Four motor leads plug in side by side inside a shallow wiring box. Something has to hold their sockets upright. Origin: on the box's floor, midway between the sockets and 2 behind the seat of their flanges; x is the way the sockets face, y back, z up; mm.

- Sockets snap into 11.3 square holes in 2 mm sheet, with 14 square flanges. Their arms hook 2.1 behind the flange. Centres at y ±8, z 17 and 33.
- M4 screws go down through the floor at x 16 and 32, y −3.5.
- Rear panel at y 18, lid at y −28, a circuit board above z 47.
- Plugs are pushed in by hand with up to 30 N.
- It is wired on the bench, then put in from the front. 60 a year.

An L of 2 mm S235, 32 wide, does the job with one bend: a panel 42 high and a foot 39 long. The sockets set the thickness, and the board above sets the height, with 5 mm to spare.

Sockets 16 apart leave 2 mm between their flanges and 4.7 mm of sheet between the windows.

The foot runs out under the plugs, where the screws are, and these hold it down when a plug is pushed in. Button heads there stay well below the lower plugs.

The weakest place is level with the lower windows, where 9.4 mm of sheet is left. A 30 N push on an upper socket, 21.7 mm higher, makes about 104 MPa, under half of the steel's yield.

Laser cutting holds the square windows close enough for the snap arms. The bracket is tumbled to take off sharp edges, then painted, at most 0.03 thick on each face. Sheet sold as 2 mm may be 0.1 over, so it is measured before cutting and none above 2.03 is used. Paint makes that 2.09 at most, which the arms still hook behind; powder would make even an exact 2 mm sheet 2.12 or more, and they would not latch.

CAD program (CadQuery, mm):

```python
"""Socket bracket. Stands on the box's foot and carries the sockets of the X and Z motors' leads"""

import cadquery as cq

CLEARANCE = {2: 2.4, 2.5: 2.9, 3: 3.4, 4: 4.5, 5: 5.5, 6: 6.6}

MATE_CUT = 11.3
BOX_T = 2
BOX_R = 2
PANEL_W = 32
PANEL_H = 42
PANEL_FOOT = 39
PANEL_SOCKETS = {"z power": (-8, 17), "x power": (8, 17), "z encoder": (-8, 33), "x encoder": (8, 33)}  # depth, height
PANEL_SCREWS = [(16, -3.5), (32, -3.5)]


def angle_section(legs, t, r, plane):
    """Sheet folded once: its outer corner at the plane's origin, legs along x and along y."""
    a, b = legs
    return (
        cq.Workplane(plane)
        .moveTo(a, 0)
        .lineTo(r + t, 0)
        .tangentArcPoint((0, r + t), relative=False)
        .lineTo(0, b)
        .lineTo(t, b)
        .lineTo(t, t + r)
        .tangentArcPoint((t + r, t), relative=False)
        .lineTo(a, t)
        .close()
    )


bracket = angle_section((PANEL_FOOT, PANEL_H), BOX_T, BOX_R, "XZ").extrude(PANEL_W / 2, both=True)

socket_windows = (
    cq.Workplane("YZ")
    .pushPoints(list(PANEL_SOCKETS.values()))
    .rect(MATE_CUT, MATE_CUT)
    .extrude(BOX_T)
)
bracket = bracket.cut(socket_windows)

screw_holes = (
    cq.Workplane("XY")
    .pushPoints(PANEL_SCREWS)
    .circle(CLEARANCE[4] / 2)
    .extrude(BOX_T)
)
bracket = bracket.cut(screw_holes)

result = bracket
```
